We need the lid over a robot's shoulder joint, and it also carries the joint's angle encoder. Its seat is a flat ring with a 50 mm opening and six M3 threads on a 66 mm circle. Outside those are the heads of the ring's own screws, which must stay reachable, so keep within 81 mm diameter.

The encoder is 36 mm across and 12 mm long. It hangs from the lid's inner face into the opening, on the joint's axis, held by four M4 × 8 screws on a 26 mm circle, which take about 4 mm of thread in its body; the holes there are tapped 6 mm deep. It reads a magnet 3 mm below it without touching. The arm folds close by, so no screw head may stand proud. Rain, mud and knocks from outside. Twenty a year.

Sunk heads set the thickness. The encoder's M4 × 8 screws need 4.2 mm for their sunk heads and 4.2 mm of thread in the encoder, which leaves 3.8 mm of metal under each head. That adds up to a plain disc 8 mm thick, and such a disc also takes knocks. The six M3 heads are sunk 3.2 mm in the same face.

At 76 mm diameter the lid covers its screw circle with 5 mm to spare and leaves the ring's outer screws free.

Bare metal on metal lets rain in, and all ten screw holes go right through the lid. So it is bedded on the ring in sealant, with more sealant under every screw head.

I turn it from 6061-T6 bar and drill both circles in one set-up on the mill, so that the encoder sits true to the outer screws. There is no spigot. The M3 screws in 3.4 mm holes let the lid sit up to 0.2 mm off centre, and the encoder's M4 screws in 4.5 mm holes add up to 0.25 mm. The encoder doesn't touch its magnet, so nothing binds, but its error at that offset is to be tested.

CAD program (CadQuery, mm):

```python
"""Shoulder cap. z is the joint's axis, pointing outward; the ring's seat is at z = 125."""

import cadquery as cq

COVER_Z = 125
CAP_Z = 133
CAP_D = 76
CLEAR = {3: 3.4, 4: 4.5, 5: 5.5, 6: 6.6, 8: 9}
CAP_HEAD = {3: 5.5, 4: 7, 5: 8.5, 6: 10}
LEAD_IN = 0.5

cap = (
    cq.Workplane("XY", origin=(0, 0, COVER_Z))
    .circle(CAP_D / 2)
    .extrude(CAP_Z - COVER_Z)
    .edges("%CIRCLE")
    .chamfer(LEAD_IN)
)

# Cap screws
cap = (
    cap.faces(">Z")
    .workplane(origin=(0, 0, CAP_Z))
    .polarArray(66 / 2, 45, 360, 6)
    .cboreHole(CLEAR[3], CAP_HEAD[3] + 0.5, 3.2)
)

# Encoder screws
cap = (
    cap.faces(">Z")
    .workplane(origin=(0, 0, CAP_Z))
    .polarArray(26 / 2, 17, 360, 4)
    .cboreHole(CLEAR[4], CAP_HEAD[4] + 0.5, 4.2)
)

result = cap
```
